This beam carries a take-out robot's carriage past a press. Datum: free end, centre line, top. On top: rails, on welded bars machined to 3 mm, M5 through bar and wall, x 140–2,360 by 60, y ±60; at y ±58 the end caps, M5, x 8/2,592; idler plate, M6, x 43/73; drive plate, M6, x 2,436/2,540, and 6 mm dowels, x 2,488. Inside, a belt loop with 68 mm wheels runs on edge, gripped from above, in a trough 90 wide welded in later. Below: pedestal and cabinet, M12, x 150–2,450 by 100, y ±45, backed by welded strips. Front: tray, M5, x 1,157–2,282 by 375, z −55/−67, and x 1,345/2,095/2,470, z −55. Back: cams, M4, x 1,376.4–2,276.4 by 225, z −37, and x 306.4±14/2,276.4±14, z −59; clip and earth, M5, x 2,480/2,325, z −34/−50. It is held up to x 750; at x 2,218 act 740 N down and 430 N m of twist. 150 a year.

The belt has to be gripped from above, so the section is a C with a 90 mm slot in its top, ready for the trough that closes it against twist. I bend it from 6.35 mm S235 plate. A stock hollow section would move when slit along 2.6 m.

Outside it measures 190 × 95 mm with 19 mm inside radii. That leaves flat lips from y 45 to about 70, enough for the rail threads at y 60 and the plate screws at y 58. The C alone has about 3.4 million mm⁴ in bending. With 740 N acting 1,468 mm past the pedestal it sags 1.1 mm.

The wall gives the M4, M5 and M6 screws 6.35 mm of thread, so they need no nuts inside a closed beam. Only the end caps' M5 screws pass through plain 5.5 mm holes, into threads in the caps. The M12 threads run on into the welded strips. The holes are drilled after welding and stress relief, because welding heat would shift them.

The model, in build123d:

```python
"""Beam."""

from build123d import *

RIGHT, BACK, UP = Vector(1, 0, 0), Vector(0, 1, 0), Vector(0, 0, 1)
FRONT = -BACK
DOWN = -UP
CUT = Mode.SUBTRACT
PITCH = {3: 0.5, 4: 0.7, 5: 0.8, 6: 1, 8: 1.25, 12: 1.75, 20: 1.5, 25: 1.5}  # M20 and M25: fine, for the shock absorbers
CORE = {3: 2.5, 4: 3.3, 5: 4.2, 6: 5, 8: 6.8, 12: 10.2, 20: 18.5, 25: 23.5}
CLEAR = {3: 3.4, 4: 4.5, 5: 5.5, 6: 6.6, 8: 9, 12: 13.5}
DOWEL = 6
X_RANGE = (-740, 1200)
RAIL_PITCH = 60
OVERTRAVEL = 10  # the overtravel switches open so far before the buffers
BEAM_L, BEAM_W, BEAM_H, BEAM_T, BEAM_R = 2600, 190, 95, 6.35, 19
SLOT_W = 90
X_RAIL_L = 2245
X_RAIL_MID = 1250
X_RAIL_Y = 60
LIP_Y = 58
X_PULLEY_X = 2488
X_ROLLER_X = 58
MOUNT_XS = range(150, BEAM_L - 100, 100)
MOUNT_Y = 45
CLIP_AT = (2480, -34)
ANGLE_SCREWS = [(x, z) for x in (1157, 1532, 1907, 2282) for z in (-55, -67)] + [(x, -55) for x in (1345, 2095, 2470)]
ARM_X = 1027
ARM_W = 69.85
SKIM = 0.5
ARM_MID = ARM_W / 2 - SKIM
AREA_Z, LIMIT_Z, AREA_FROM, LIMIT_CAM_L = -37, -59, 300, 50  # two cam tracks behind the beam; the arm is clear of the press from traverse 300 on
BEAM_EARTH = (2325, -50)
X_SWITCH_X = ARM_X + ARM_MID
AREA_CAM = (X_SWITCH_X + AREA_FROM, X_SWITCH_X + X_RANGE[1] + 30)
LIMIT_CAMS = [X_SWITCH_X + end + s * (LIMIT_CAM_L / 2 - OVERTRAVEL) for s, end in zip((-1, 1), X_RANGE)]


def on(axis, level, points):
    """Points of a face square to an axis, from their other two coordinates."""
    return [{"x": (level, a, b), "y": (a, level, b), "z": (a, b, level)}[axis] for a, b in points]


def grid(mid, along, across):
    return [(mid[0] + a, mid[1] + b) for a in sorted({-along / 2, along / 2}) for b in sorted({-across / 2, across / 2})]


def span(mid, size):
    return mid - size / 2, mid + size / 2


def rail_holes(mid, length):
    count = int((length - 14) // RAIL_PITCH) + 1
    return [mid + RAIL_PITCH * (k - (count - 1) / 2) for k in range(count)]


def seat(at, way, x_dir=None):
    """A place whose z points along way."""
    return Plane(at, x_dir or (RIGHT if abs(way.X) < 1e-6 else way.cross(UP)), way).location


def rect(u, v, r=0):
    return [(u[0], v[0], r), (u[1], v[0], r), (u[1], v[1], r), (u[0], v[1], r)]


def outline(corners):
    """A sketch through corners (u, v), or (u, v, radius)."""
    with BuildSketch() as flat:
        with BuildLine():
            Polyline([c[:2] for c in corners], close=True)
        make_face()
        for radius in sorted({c[2] for c in corners if len(c) > 2 and c[2]}):
            fillet([flat.vertices().sort_by_distance((*c[:2], 0))[0] for c in corners if c[2:] == (radius,)], radius)
    return flat.sketch


def slab(axis, between, shape, mode=Mode.ADD):
    """Extrudes a sketch, or a list of corners, between two levels of an axis."""
    plane, way = {"x": (Plane.YZ, RIGHT), "y": (Plane.XZ, BACK), "z": (Plane.XY, UP)}[axis]
    sketch = outline(shape) if isinstance(shape, list) else shape
    extrude(Pos(way * min(between)) * plane.location * sketch, amount=abs(between[1] - between[0]), dir=way, mode=mode)


def block(x, y, z, mode=Mode.ADD):
    with Locations((sum(x) / 2, sum(y) / 2, sum(z) / 2)):
        Box(abs(x[1] - x[0]), abs(y[1] - y[0]), abs(z[1] - z[0]), mode=mode)


def turned(profile, points=((0, 0, 0),), way=UP, mode=Mode.ADD):
    """Revolves a half section (radius, height along way) at each point."""
    solid = revolve(Plane.XZ.location * outline(profile), Axis.Z, mode=Mode.PRIVATE)
    with Locations([seat(p, way) for p in points]):
        add(solid, mode=mode)


HOLE_TABLE = []  # the holes of the pieces built so far, as a drawing lists them


def hole(kind, points, way, profile, **sizes):
    HOLE_TABLE.extend(dict(kind=kind, at=tuple(p), way=tuple(way), **sizes) for p in points)
    turned([(0, 0), *profile], points, way, CUT)


def drill_end(d, depth, blind):
    return [(d / 2, depth), (0, depth + 0.3 * d * blind)]


def drill(points, way, d, depth, blind=False):
    hole("drill", points, way, [(d / 2, 0), *drill_end(d, depth, blind)], d=d, depth=depth, blind=blind)


def ream(points, way, d, depth, blind=False):
    hole("ream", points, way, [(d / 2 + 0.3, 0), (d / 2, 0.3), (d / 2, depth), *([(d / 2 - 0.1, depth), (0, depth + 0.3 * d)] if blind else [(0, depth)])], d=d, depth=depth, blind=blind)


def tap(points, way, d, depth, blind=False, drilled=None):
    drilled = drilled or depth + 3 * PITCH[d] * blind
    hole("tap", points, way, [(d / 2, 0), (d / 2, depth), *([(CORE[d] / 2, depth), *drill_end(CORE[d], drilled, True)] if blind else [(0, depth)])], d=d, depth=depth, blind=blind, drilled=drilled)


X_RAIL_HOLES = [(x, s * X_RAIL_Y) for s in (-1, 1) for x in rail_holes(X_RAIL_MID, X_RAIL_L)]
MOTOR_PLATE_SPAN, IDLER_SPAN, CAP_SCREW_X = 104, 30, 8
MOTOR_PLATE_HOLES = grid((X_PULLEY_X, 0), MOTOR_PLATE_SPAN, 2 * LIP_Y)
MOTOR_DOWELS = grid((X_PULLEY_X, 0), 0, 2 * LIP_Y)
IDLER_HOLES = grid((X_ROLLER_X, 0), IDLER_SPAN, 2 * LIP_Y)
CAP_HOLES = grid((BEAM_L / 2, 0), BEAM_L - 2 * CAP_SCREW_X, 2 * LIP_Y)
AREA_CAM_SCREWS, LIMIT_CAM_SCREWS = range(-450, 451, 225), (-14, 14)
X_CAM_HOLES = [(sum(AREA_CAM) / 2 + x, AREA_Z) for x in AREA_CAM_SCREWS] + [(mid + x, LIMIT_Z) for mid in LIMIT_CAMS for x in LIMIT_CAM_SCREWS]


def beam_section(inset=0):
    return rect(span(0, BEAM_W - 2 * inset), (inset - BEAM_H, -inset), BEAM_R + BEAM_T - inset)


with BuildPart() as beam:
    slab("x", (0, BEAM_L), beam_section())
    slab("x", (0, BEAM_L), beam_section(BEAM_T), CUT)
    block((0, BEAM_L), span(0, SLOT_W), span(0, 20), CUT)  # the belt's channel
    tap(on("z", 0, X_RAIL_HOLES), DOWN, 5, BEAM_T)
    tap(on("z", 0, MOTOR_PLATE_HOLES + IDLER_HOLES), DOWN, 6, BEAM_T)
    ream(on("z", 0, MOTOR_DOWELS), DOWN, DOWEL + 0.02, BEAM_T)
    drill(on("z", 0, CAP_HOLES), DOWN, CLEAR[5], BEAM_T)
    tap(on("y", -BEAM_W / 2, ANGLE_SCREWS), BACK, 5, BEAM_T)
    tap(on("y", BEAM_W / 2, [BEAM_EARTH, CLIP_AT]), FRONT, 5, BEAM_T)
    tap(on("y", BEAM_W / 2, X_CAM_HOLES), FRONT, 4, BEAM_T)
    tap(on("z", -BEAM_H, [(x, s * MOUNT_Y) for x in MOUNT_XS for s in (-1, 1)]), UP, 12, BEAM_T)

result = beam.part
```
